In a robot joint, one case has to hold the output bearing and the fixed ring of a strain wave gear in line, and carry their load to the joint's housing. The motor's case attaches behind it. Depths are from the housing's front face.

- Housing: 90.5 mm recess, 18 mm deep, with eight M3 threads on an 83 mm circle in its floor; then a 76 mm bore to 29 mm and 88 mm beyond.
- Bearing: 76 mm outside, from 6.5 to 14.5 mm. A clamping ring screws down over it on the same eight screws and needs a 0.2 mm gap at 7.5 mm.
- Turning parts behind the bearing: 64.5 mm across to 18 mm, then a 51 mm gear cup.
- Fixed gear ring: 70 mm outside, from 39.8 to 47.3 mm, with twelve M3 screws from behind on a 62 mm circle.
- Motor case: a 70.98 mm pilot from 50.8 to 63.95 mm, with four radial M3 threads at 59.15 mm.
- Gear torque: 72 N m at peak.
- 450 a year.

The gear runs well only if bearing, gear ring and motor share one axis, so all their seats belong in one turned part. I use 6061-T6. The skirt end is turned first, and the gear ring's 70.01 mm seat and the motor's 71 mm pilot bore are cut in that chucking. The bearing's 76 mm seat follows in soft jaws.

A 90 mm head rests on the housing's shoulder, and eight plain holes let the long screws clamp ring, case and housing together. The head's face lies 7.7 mm deep, which leaves the 0.2 mm gap, so the screws squeeze the bearing and not the case.

Below the head the body is 75.96 mm outside, to slide into the 76 mm bore. Its wall is about 2.5 mm. There 72 N m gives a shear of only 72,000/20,400 = 3.5 MPa. A 9 mm thick inner shelf takes the gear ring's threads, with a 53 mm hole for the gear cup. Four countersunk holes hold the motor case.

The model, in CadQuery:

```python
"""Large gear case."""

import cadquery as cq

SLIP = 0.04  # on the diameter of a spigot
NIP = 0.2  # a clamping ring stands this far off its seat, so that its screws squeeze the bearing
PILOT = 0.01  # play of the gear ring in its seat, on the diameter
EDGE = 0.5  # lead-in chamfer
SINK = 0.2  # a countersunk head lies this far under its face

m, ring_n, ring_pcd = 3, 8, 83
head, head_deep = 90, 18
main, main_deep, main_lip = (60, 76, 8), 6.5, 2.5
spline, spline_wide, spline_pcd, spline_n, spline_screw, teeth = 70, 7.5, 62, 12, 12, 50.8
cup_long, hub_long = 21.3, 2
motor, motor_long = (60, 14), 23
ball_wide = 7
pilot = 71

# the stack along the axis, from the output inward
main_z = -main_deep - main[2]
head_z = -main_deep - 1 - NIP
boss_z = main_z - m - 1
spline_z = boss_z - cup_long
web_z = spline_z - spline_wide
front_z = web_z - hub_long - ball_wide  # rear side of the front motor bearing
coil = (motor_long - motor[1]) / 2
stack_z = front_z - 1.2 - coil  # front side of the laminations
case_screw_z = (front_z + stack_z) / 2
skirt_z = case_screw_z - 1.6 * m  # where gear case and drive case meet

PITCH = 0.5
CLEAR = 3.4
SUNK_HEAD = 2.24  # times the thread, ISO 10642

# It carries the output bearing and the circular spline; the drive case brings the wave generator in last, from the rear.
od, lip, clear, shelf = main[1] - SLIP, main[1] - 2 * main_lip, round(teeth + 2), spline_z + 9
corners = [
    (main[1] / 2, head_z - EDGE),
    (main[1] / 2 + EDGE, head_z),
    (head / 2 - EDGE, head_z),
    (head / 2, head_z - EDGE),
    (head / 2, -head_deep + 0.3),
    (head / 2 - 0.3, -head_deep),
    (od / 2, -head_deep),
    (od / 2, skirt_z + EDGE),
    (od / 2 - EDGE, skirt_z),
    (pilot / 2 + EDGE, skirt_z),
    (pilot / 2, skirt_z + EDGE),
    (pilot / 2, web_z),
    ((spline + PILOT) / 2, web_z + EDGE),
    ((spline + PILOT) / 2, spline_z),
    (clear / 2, spline_z),
    (clear / 2, shelf),
    (lip / 2, shelf),
    (lip / 2, main_z),
    (main[1] / 2, main_z),
]
piece = cq.Workplane("XZ").polyline(corners).close().revolve(360, (0, 0), (0, 1))

# ring screws
piece = (
    piece.copyWorkplane(cq.Workplane("XY", origin=(0, 0, head_z)))
    .polarArray(ring_pcd / 2, 180 / ring_n, 360, ring_n)
    .hole(CLEAR, head_deep + head_z)
)

# spline screws
thread = spline_screw - spline_wide + 1
piece = (
    piece.copyWorkplane(cq.Workplane(cq.Plane((0, 0, spline_z), (1, 0, 0), (0, 0, -1))))
    .polarArray(spline_pcd / 2, 0, 360, spline_n)
    .cboreHole(m - PITCH, m, thread, thread + 2 * PITCH)
)

# case screws
sink = SUNK_HEAD * m + 2 * SINK
for angle in (45, 135, 225, 315):
    outward = cq.Vector(1, 0, 0).transform(cq.Plane.XY().rotated((0, 0, angle)).rG) if False else cq.Edge.makeCircle(1).positionAt(angle / 360)
    origin = outward * (od / 2 + EDGE) + cq.Vector(0, 0, case_screw_z)
    piece = (
        piece.copyWorkplane(cq.Workplane(cq.Plane(origin, (0, 0, -1), outward)))
        .pushPoints([(0, 0)])
        .cskHole(CLEAR, sink + 2 * EDGE, 90, (od - pilot) / 2 + 0.5 + EDGE)
    )

result = piece
```
